To release a caulking gun, the thumb presses the tail of a steel brake plate forward. The bare plate is hard on the thumb and needs a cover. Heights are measured down the plate from the rod's axis.

- Plate tail: 3 mm thick, 20 mm wide, with a rounded end at 29.5 mm.
- On its front face, at 15 mm, is a pip 1 mm high, 5 mm across at the base and 3 at the top.
- A spring round the rod bears on the front face down to 5.2 mm.
- Pressed through 6°, the cover's front meets a 3 mm stop on the body, at about 18.5 mm.
- Thumb force: about 70 N.
- It must not rattle or slide off, and goes on by hand without glue.
- Oil, sealant and damp; 200,000 a year.

Polypropylene stands oil and damp and gives enough to snap over the pip, so the cover is one moulding that pushes onto the tail. The steel behind it takes the thumb's force.

It starts 7 mm below the axis, clear of the spring, and ends at 31.1 mm. Walls are 1.3 mm at the closed end and thinner toward the mouth, and the outer edges are rounded by 0.8 mm.

A slide in the mould forms the pocket, which has 0.15 mm of room on each side at its closed end and opens by 0.5° toward its mouth. That room would let the cover rattle, so four small ribs, two on each broad wall, stand 0.05 mm into the plate's space and are crushed as it goes on. They have no draft, so they grip along their length.

A 5 mm hole in the front wall takes the pip. With the plate held midway by the ribs, the pip still catches by 0.7 mm.

The part in FreeCAD (millimetres):

```python
"""Thumb cover."""

from math import radians, tan
import FreeCAD as App
import Part
from FreeCAD import Vector

BRAKE_T = 3
BRAKE_W = 20
BRAKE_END = -29.5
COVER_WALL, COVER_TOP, COVER_PLAY, COVER_END = 1.3, -7, 0.15, BRAKE_END - 0.3  # the pip locates it, not the pocket's end
COVER_RELIEF_L, COVER_RELIEF_W, COVER_RELIEF_DEPTH = 11.5, 11, 0.3
PIP_Z, PIP_D, PIP_H = -15, 3, 1  # the snap between plate and cover, which catches by 0.7
CRUSH_X, CRUSH_D, CRUSH = 6, 1.2, 0.05  # two crush ribs on each broad wall of the pocket grip the plate


def cover_pocket(top):
    """The room for the brake plate's tail, up to that height: snug at its end, drafted toward its mouth, less the crush ribs."""
    wide, end, half = BRAKE_W / 2 + COVER_PLAY, COVER_END, BRAKE_T / 2 + COVER_PLAY
    opens = (top - end) * tan(radians(0.5))
    ribs = []
    lead = CRUSH_D / 2 - 0.1  # leads the plate in
    along = Vector(0, 1, 0)
    for x in (-CRUSH_X, CRUSH_X):
        for z in (CRUSH - CRUSH_D / 2, BRAKE_T - CRUSH + CRUSH_D / 2):
            tip = COVER_TOP - 1
            rod = Part.makeCylinder(CRUSH_D / 2, tip - lead - end, Vector(x, end, z), along)
            point = Part.makeCone(CRUSH_D / 2, CRUSH_D / 2 - lead, lead, Vector(x, tip - lead, z), along)
            ribs.append(rod.fuse(point))

    z = -BRAKE_T / 2
    outline = Part.makePolygon([
        Vector(wide, end, z),
        Vector(wide + opens, top, z),
        Vector(-wide - opens, top, z),
        Vector(-wide, end, z),
        Vector(wide, end, z),
    ])
    pocket = Part.Face(outline).extrude(Vector(0, 0, 2 * BRAKE_T))
    corners = [
        e for e in pocket.Edges
        if e.CenterOfMass.y < end + 0.01 and abs(e.CenterOfMass.x) > wide - 0.01
    ]
    pocket = pocket.makeFillet(wide - 1, corners)

    middle = BRAKE_T / 2
    profile = Part.makePolygon([
        Vector(-BRAKE_W, end, middle - half),
        Vector(-BRAKE_W, top, middle - half - opens),
        Vector(-BRAKE_W, top, middle + half + opens),
        Vector(-BRAKE_W, end, middle + half),
        Vector(-BRAKE_W, end, middle - half),
    ])
    profile = Part.Face(profile).extrude(Vector(2 * BRAKE_W, 0, 0))

    pocket = pocket.common(profile)
    for rib in ribs:
        pocket = pocket.cut(rib)
    return pocket


skin = COVER_PLAY + COVER_WALL
wide, end, middle = BRAKE_W / 2 + skin, COVER_END - COVER_WALL, Vector(0, 0, BRAKE_T / 2)


def cover_outline(z, inset):
    """The cover's rounded outline at that height, drawn in by the inset."""
    big, small = wide - 1, 1.2
    corners = [
        (wide - big, end + big, big, 270),
        (wide - small, COVER_TOP - small, small, 0),
        (-wide + small, COVER_TOP - small, small, 90),
        (-wide + big, end + big, big, 180),
    ]
    arcs = [
        Part.makeCircle(r - inset, Vector(x, y, z), Vector(0, 0, 1), angle, angle + 90)
        for x, y, r, angle in corners
    ]
    edges = []
    for arc, following in zip(arcs, arcs[1:] + arcs[:1]):
        start = arc.valueAt(arc.LastParameter)
        stop = following.valueAt(following.FirstParameter)
        edges += [arc, Part.makeLine(start, stop)]
    return Part.Wire(edges)


# shallow relief in the front face
relief_y = COVER_TOP - COVER_RELIEF_L + COVER_RELIEF_W / 2
relief = Part.makeBox(
    COVER_RELIEF_W, COVER_TOP + 1 - relief_y, COVER_RELIEF_DEPTH,
    Vector(-COVER_RELIEF_W / 2, relief_y, -skin),
).fuse(Part.makeCylinder(COVER_RELIEF_W / 2, COVER_RELIEF_DEPTH, Vector(0, relief_y, -skin)))
# takes the pip
pip_hole = Part.makeCylinder(PIP_D / 2 + PIP_H, skin, Vector(0, PIP_Z, -skin))

height = BRAKE_T / 2 + skin
half = Part.makeLoft(
    [cover_outline(middle.z, 0), cover_outline(middle.z + height, height * tan(radians(2)))],
    True,  # solid
    True,  # ruled
)
rim = [e for e in half.Edges if e.CenterOfMass.z > middle.z + height - 0.01]
half = half.makeFillet(0.8, rim)

cover = half.fuse(half.mirror(middle, Vector(0, 0, 1)))
cover = cover.cut(cover_pocket(COVER_TOP + 1)).cut(relief).cut(pip_hole)

result = cover.removeSplitter()
Part.show(result)
```
